- Joins a roller's tube to its bearing, at each end of two rollers in a conveyor: 800 a year.
- Tube: aluminium, 80 mm outside, bored 76 mm for a depth of 16, with a 2 mm wall there.
- Bearing: sealed, 15 x 32 x 9 mm, lying from 6 to 15 mm inside the tube's end. Its outer ring turns with the roller.
- Axle: stands still. It is 15 mm across from the bearing outward, and has an 18 mm shoulder on the bearing's inner side. The roller must be kept in place endways between the shoulders at its two ends.
- A fixed wall stands 10.5 mm outside the tube's end.
- Load: up to 20 N of belt, always from the same direction, at about 100 rpm.
- The fits must hold from 5 to 35 °C, in a dusty hall.

Two fits decide this part, one in the tube and one round the bearing, and they must share an axis or the roller wobbles. Both are therefore turned in one chucking, from 6061 bar. Aluminium in an aluminium tube keeps its grip as the temperature changes.

The plug is 76.1 mm across, 0.1 more than the tube's bore, and 15 long, with a tapered end to start it straight. An 80 mm rim, 3 thick, stops it on the tube's end and stays 7.5 mm from the fixed wall.

The belt's load keeps its direction while the outer ring turns, so a loose ring would creep in its seat. The seat is 0.012 mm under the bearing's 32 mm, and 9 deep, the bearing's full width.

It opens toward the inside of the roller. The 9 mm of metal outside it, with a 28 mm hole for the axle, forms a shoulder behind the outer ring. If the roller shifts endways, one hub thus pushes its bearing inward against the axle's shoulder, which stops it without circlips.

CAD program (build123d, mm):

```python
"""Roller hub. Outer face at z = 0; pressed into the tube and of the same metal, with a seat for a bearing 6002."""

from build123d import *

EDGE_BREAK = 0.5
ROLLER_D = 80
HUB_D = 76
HUB_L = 18
HUB_RIM = 3
SMALL_D = 32
SMALL_W = 9
HUB_LIP_D, HUB_CHAMFER = 28, 1
HUB_PRESS, SEAT_PRESS = 0.1, 0.012  # on the diameter, in the tube and on the bearing's turning outer ring (M7)


def outline(points):
    with BuildSketch(mode=Mode.PRIVATE) as sketch:
        with BuildLine():
            Polyline(*points, close=True)
        make_face()
    return sketch.sketch


rim, plug, seat, lip, floor = ROLLER_D / 2, (HUB_D + HUB_PRESS) / 2, (SMALL_D - SEAT_PRESS) / 2, HUB_LIP_D / 2, HUB_L - SMALL_W
with BuildPart() as hub:
    revolve(Plane.XZ * outline([(lip, 0), (rim - HUB_CHAMFER, 0), (rim, HUB_CHAMFER), (rim, HUB_RIM), (plug, HUB_RIM), (plug, HUB_L - 2 * HUB_CHAMFER),
                                (plug - HUB_CHAMFER, HUB_L), (seat + EDGE_BREAK, HUB_L), (seat, HUB_L - EDGE_BREAK), (seat, floor), (lip, floor)]), Axis.Z)

result = hub.part
```
